A flat control cabinet on a factory vehicle is a folded steel trough, and this part closes its rear end. The trough is 760 mm wide outside and 194 mm high, of 1.5 mm sheet with 1.5 mm inside radii; its sides have 40 mm lips turned inward at the top. A foam seal for the lid runs level with those lips, 22 to 34 mm in from the rear face. Behind stands an operator console, held by two M5 screws 16 mm above the trough's underside and 300 mm each side of the middle. Fifteen leads of up to 9 mm pass into it side by side, over a width of 170 mm, through rubber edging that takes 2 mm all round. We build 40 a year.

This is welded into the trough, so it uses the same 1.5 mm DC01, laser-cut and folded once. The wall is 757 mm wide to fit between the sides, with 1.5 mm corner radii that follow the trough's bends.

The seal needs a level seat all round. I fold the top inward into a lip that reaches 40 mm from the outer face, 6 mm past the seal. It is 679 mm wide and so stops 0.5 mm short of each side lip.

Beside the lip the wall has two shoulders, which rise to 192.5 mm and close the upper corners right under the side lips. If they ended level with the start of the fold, at 191 mm, a slot 1.5 mm high and 39 mm long would stay open on each side. A 0.5 mm laser cut down to 191 mm parts each shoulder from the lip, so that the lip folds and the shoulder stays flat.

The leads get one slot of 200 × 60 mm with round ends, its middle 105 mm up. Inside the edging 196 mm remain, enough for all of them in a row, with height to spare for plugs and slack. Two 5.5 mm holes take the console's screws.

CAD program (CadQuery, mm):

```python
"""Cabinet back."""

import cadquery as cq

WALL_WAY = (200, 60)
THIN_T = 1.5
CABINET_W = 760
CABINET_H = 194
CABINET_LIP = 40
CONSOLE_SCREW_Y = 300
CONSOLE_SCREW_Z = 16
CONSOLE_WAY_Z = 105
CLEAR = {3: 3.4, 4: 4.5, 5: 5.5, 6: 6.6, 8: 9, 10: 11}


CONSOLE_SCREWS = [(y, CONSOLE_SCREW_Z) for y in (-CONSOLE_SCREW_Y, CONSOLE_SCREW_Y)]


def make_cabinet_front():
    """x = 0 is its outer face; its lip stops short of the side lips, and its shoulders reach up under them."""
    t = THIN_T
    wall = (
        cq.Workplane("YZ")
        .center(0, CABINET_H / 2)
        .rect(CABINET_W - 2 * t, CABINET_H - 2 * t)
        .extrude(-t)
        .edges("|X")
        .fillet(t)
    )
    # the start of the fold; the lip leaves a 0.5 cut beside each shoulder
    fold = (
        cq.Workplane("YZ")
        .center(0, CABINET_H - t)
        .rect(CABINET_W - 2 * CABINET_LIP, 2 * t)
        .extrude(-t)
    )
    # the inside radius is one thickness
    lip = (
        cq.Workplane("XZ")
        .moveTo(0, t)
        .lineTo(0, CABINET_H - 2 * t)
        .tangentArcPoint((-2 * t, 2 * t))
        .lineTo(-CABINET_LIP, CABINET_H)
        .lineTo(-CABINET_LIP, CABINET_H - t)
        .lineTo(-2 * t, CABINET_H - t)
        .tangentArcPoint((t, -t))
        .lineTo(-t, t)
        .close()
        .extrude(CABINET_W / 2 - CABINET_LIP - 0.5, both=True)
    )
    return wall.cut(fold).union(lip)


screw_holes = cq.Workplane("YZ").pushPoints(CONSOLE_SCREWS).circle(CLEAR[5] / 2).extrude(-THIN_T)
way = cq.Workplane("YZ").center(0, CONSOLE_WAY_Z).slot2D(*WALL_WAY).extrude(-THIN_T)

result = make_cabinet_front().cut(screw_holes).cut(way)
```
